- Hip belt of a powered arm-assist suit; it carries the suit's frame on the wearer.
- Datum: middle of the back, at the lower row of frame bosses.
- Frame: four 9 mm bosses pass through the belt, ±24 mm across, at heights 0 and 50 mm. A plate of 70 x 100 x 3 mm, screwed to their ends on the wearer's side, keeps the belt on them.
- Waists from 780 to 1,070 mm. A hook-faced flap, 45 mm wide, is sewn on the left end and reaches 176 mm past it. It must grip the right half's outer face anywhere.
- Two 45 mm side straps with hooks also land on the outer face.
- Chest-strap anchors are sewn on in front at height 126 mm.
- Thighs: in front, the lower edge must stay at least 60 mm above the datum.
- Loads: about 160 N down and 180 N pulling back at the bosses.
- Sweat, daily wear; 50 a year.

With hooks landing anywhere outside, the whole belt is best cut from one loop-faced mesh, 1.5 mm thick. Laser cutting follows the curved edges without a die.

It is 947 mm long. On a waist of about 960 mm the ends stand 16 mm apart. At 1,070 mm the gap grows to about 128 mm, and the flap still grips 48 mm. On smaller waists the ends overlap.

At the back the belt is 133 mm high, so both rows of bosses fit, with 8 mm of cloth below the lower holes. It narrows to about 100 mm at the sides and is 104 mm high at the ends. The lower edge rises from 13 mm below the datum to 69 mm above it in front, which clears the thighs. The upper edge rises too, and leaves room for the chest-strap anchors.

The pull of 180 N is 90 N a side, or 0.9 N per mm of width at the narrowest place. Holes of 9.4 mm pass the bosses, so the screws clamp them and not the cloth.

CAD program (CadQuery, mm):

```python
"""Belt. x runs to the wearer's right, y to the front, z up, from the belt's right end; the brief's datum is at (-8, -257, 117)."""

import math
import cadquery as cq

BELT_BOLTS = [(x, z) for x in (-24, 24) for z in (117, 167)]
BELT_T = 1.5
CLOTH_HOLE = 9.4
BELT_FLAT, BELT_R, BELT_SIDE, BELT_FRONT = 50, 109, 39, 42
BELT_EDGES = [(0, 104, 237), (60, 105, 237), (110, 117, 237), (170, 142, 242), (230, 152, 253), (290, 159, 272), (340, 174, 287), (400, 184, 290), (470, 186, 290)]


def point(frame, *p):
    return cq.Vector(*(frame * cq.Location(p)).toTuple()[0])


def leg_length(leg):
    return leg[0] if len(leg) == 1 else leg[0] * math.radians(abs(leg[1]))


def course_length(legs):
    return sum(map(leg_length, legs))


def course(legs, s):
    """The place at s along legs that start along +x in the XY plane: (length,) runs straight, (radius, angle) turns left."""
    here = cq.Location()
    for k, leg in enumerate(legs):
        run = s if k == len(legs) - 1 else min(s, leg_length(leg))
        if len(leg) == 1:
            here = here * cq.Location((run, 0, 0))
        else:
            r = math.copysign(*leg)
            turn = cq.Location((0, 0, 0), (0, 0, 1), math.degrees(run / r))
            here = here * cq.Location((0, r, 0)) * turn * cq.Location((0, -r, 0))
        s -= run
        if s <= 0:
            break
    return here


def smooth(rows, s):
    """The rows' other columns at s, on curves that pass through them without overshoot."""
    k = min(max(sum(r[0] <= s for r in rows) - 1, 0), len(rows) - 2)
    h = rows[k + 1][0] - rows[k][0]
    t, out = (s - rows[k][0]) / h, []
    for i in range(1, len(rows[0])):
        rates = [(b[i] - a[i]) / (b[0] - a[0]) for a, b in zip(rows, rows[1:])]
        slopes = [rates[0], *(2 * p * q / (p + q) if p * q > 0 else 0 for p, q in zip(rates, rates[1:])), rates[-1]]
        out.append((1 + 2 * t) * (1 - t) ** 2 * rows[k][i] + t * (1 - t) ** 2 * h * slopes[k] + t * t * (3 - 2 * t) * rows[k + 1][i] + t * t * (t - 1) * h * slopes[k + 1])
    return out


def stations(start, end, step):
    count = max(round((end - start) / step), 3)
    return [start + (end - start) * k / count for k in range(count + 1)]


def skin(rims):
    """A solid through polygons at even steps, each corner on a spline of its own."""
    seams = [cq.Edge.makeSpline(list(run), parameters=list(range(len(rims)))) for run in zip(*rims)]
    sides = [cq.Face.makeRuledSurface(a, b) for a, b in zip(seams, seams[1:] + seams[:1])]
    ends = [cq.Face.makeFromWires(cq.Wire.makePolygon(rim, close=True)) for rim in (rims[0], rims[-1])]
    return cq.Solid.makeSolid(cq.Shell.makeShell([*sides, *ends])).fix()


def cloth(legs, thickness, edges, step=8):
    """A cloth laid along its legs; edges(s) gives its two edges along z."""
    rims = []
    for s in stations(0, course_length(legs), step):
        (a, b), t, here = edges(s), thickness / 2, course(legs, s)
        rims.append([point(here, 0, y, z) for y, z in ((-t, a), (t, a), (t, b), (-t, b))])
    return skin(rims)


BELT_HALF = [(BELT_R, -90), (BELT_SIDE,), (BELT_R, -90), (BELT_FRONT,)]
BELT_LEGS = [*BELT_HALF[::-1], (2 * BELT_FLAT,), *BELT_HALF]
BELT_MIDDLE = course_length(BELT_LEGS) / 2


def belt_edges(s):
    return smooth(BELT_EDGES, abs(s - BELT_MIDDLE))


# The bolts pass through the flat at the middle of the back
bolt_holes = (
    cq.Workplane("XZ", origin=course(BELT_LEGS, BELT_MIDDLE).toTuple()[0])
    .pushPoints(BELT_BOLTS)
    .circle(CLOTH_HOLE / 2)
    .extrude(10, both=True)
)

result = cq.Workplane(obj=cloth(BELT_LEGS, BELT_T, belt_edges, 10)).cut(bolt_holes)
```
